Each of four guide rollers on a lifting carriage turns on a fixed pin, which makes 800 pins a year. The pin screws into an M10 thread through a 12.7 mm steel pad and carries a 6202 bearing, 15 x 35 x 11 mm with an inner ring 21.4 mm across, held by a DIN 471 circlip of 15 x 1 mm. The bearing's near face must stand 8 mm off the pad, the roller round it reaches 1.9 mm further back with a 30 mm opening, and it loads the pin with about 200 N across its axis. The pin has to be tightened from the front before the roller goes on.

Tightening from the front suggests hexagon bar: 19.05 mm across flats takes a socket over the journal, and no slot or cross hole is needed. The bar is C45, turned at both ends in two chuckings and zinc plated.

From the pad outwards there are 6 mm of hexagon, then a round collar of 18.5 mm and 2 mm long. The collar touches only the bearing's inner ring, and the hexagon ends just before the roller's rear face. The 15 mm journal follows, with the circlip's groove right behind the bearing and a short chamfered tip.

The M10 thread is 10 mm long behind a 2.5 mm relief of 7.7 mm diameter, so the hexagon seats flat on the pad. At the relief's inner end, where the thread begins, 200 N at 16 mm gives 3.2 N m, or 71 MPa, even without help from the clamped face.

CAD program (OpenSCAD, mm):

```openscad
// Side pin.

$fn = 96;

LEAD_IN = 0.5;
B6202 = [15, 35, 11, 21.4];
SHAFT_CLIP = [1, 14.3, 1.1];  // DIN 471, 15 mm shaft: thickness, groove diameter and width
PIN_AF = 19.05;
SIDE_NECK = 8;
PIN_THREAD_L = 12.5;
PIN_RELIEF = 2.5;
PIN_TIP = 3;

neck = SIDE_NECK;

journal = B6202[0];
width = B6202[2];
groove = SHAFT_CLIP[1];
groove_w = SHAFT_CLIP[2];
clip = neck + width;
tip = clip + PIN_TIP;

module hexagon(af, z0, z1) {
    translate([0, 0, z0])
        linear_extrude(z1 - z0)
            circle(r = af / 2 / cos(30), $fn = 6);
}

// Turned profile; the collar starts inside the hexagon
module turned() {
    collar = (neck - 2) / 2;
    rotate_extrude()
        polygon([
            [0, -PIN_THREAD_L],
            [10 / 2 - 1, -PIN_THREAD_L],
            [10 / 2, -PIN_THREAD_L + 1],
            [10 / 2, -PIN_RELIEF],
            [7.7 / 2, -PIN_RELIEF],  // thread relief
            [7.7 / 2, collar],
            [18.5 / 2, collar],
            [18.5 / 2, neck],
            [journal / 2, neck],
            [journal / 2, clip],
            [groove / 2, clip],
            [groove / 2, clip + groove_w],
            [journal / 2, clip + groove_w],
            [journal / 2, tip - LEAD_IN],
            [journal / 2 - LEAD_IN, tip],
            [0, tip]
        ]);
}

union() {
    turned();
    hexagon(PIN_AF, 0, neck - 2);
}
```
